If a rail robot swings, this part must meet the rail's hangers before the wheel does, and slide along them at up to 1 m/s. Distances count sideways from the rail's middle plane and lengthwise from the wheel's axle: hangers are steel plates 6 mm thick and 60 long on the middle plane, the wheel's inner face is at 12 mm, and at this part's level the tyre's crown fills the space from 16 to 29 mm, up to 24.4 mm before and behind the axle. It rests on a flat pad, 34 to 60 mm out and 44 long, with M4 threads 50 mm out and 13 mm before and behind the axle. It stays wet; 360 a year.

Sliding on steel in the wet calls for acetal, which needs no grease and doesn't rust. A flat shape can be laser-cut from 5 mm sheet without a tool.

The rubbing edge runs 11 mm from the middle plane, 1 mm ahead of the wheel and 8 mm from a hanger. Toward both ends it sweeps back to 28 mm, 70 mm from the axle, so a hanger that arrives off centre is led in rather than struck. A generous curve joins the straight to each flare.

The tyre's crown stands in a window, with 2 mm of room at its outer side and 2.6 at the ends. The strip between window and rubbing edge is only 3.3 mm wide at the middle, and that is the weak spot. From the flares the outline narrows to a foot with two 4.5 mm screw holes.

CAD program (build123d, mm):

```python
"""Fender. x runs along the rail. If the train swings, a hanger meets its flare and rights the bogie before the wheel gets there."""

from build123d import *

HANGER_W = 60
WHEEL_X = 12
TYRE_W = 17
CHEEK_X = 60
CHEEK_BOSS = 44
FENDER_T = 5
FENDER_X = WHEEL_X - 1
FENDER_FLARE = (70, 28)
FENDER_SCREW_X = 50
FENDER_SCREW_Y = 13
CLEARANCE = {3: 3.4, 4: 4.5, 5: 5.5, 6: 6.6, 8: 9}
SIDES, CUT = (-1, 1), Mode.SUBTRACT


def mirrored(half):
    """An outline from its half at +x."""
    return [*half, *[(-x, *rest) for x, *rest in reversed(half)]]


def rounded(points, radius):
    """A polygon with round corners; a third number gives a corner a radius of its own."""
    with BuildSketch() as outline:
        Polygon(*[p[:2] for p in points], align=None)
        for x, y, r in [(*p, radius)[:3] for p in points]:
            if r:
                fillet(outline.vertices().sort_by_distance((x, y, 0))[0], r)
    face = outline.face()
    return face if face.normal_at().Z > 0 else -face


length, width = FENDER_FLARE
with BuildPart() as fender:
    with BuildSketch():
        add(rounded(mirrored([(HANGER_W / 2 + 2, FENDER_X, 40), (length, width), (length, width + 7), (CHEEK_BOSS / 2, CHEEK_X - 1)]), 2))
        add(rounded(mirrored([(5, WHEEL_X + 2.3), (27, WHEEL_X + 12), (27, WHEEL_X + TYRE_W + 2)]), 1.5), mode=CUT)  # the tyre's crown stands in it
        with Locations(*[(s * FENDER_SCREW_Y, FENDER_SCREW_X) for s in SIDES]):
            Circle(CLEARANCE[4] / 2, mode=CUT)
    extrude(amount=FENDER_T)

result = fender.part
```
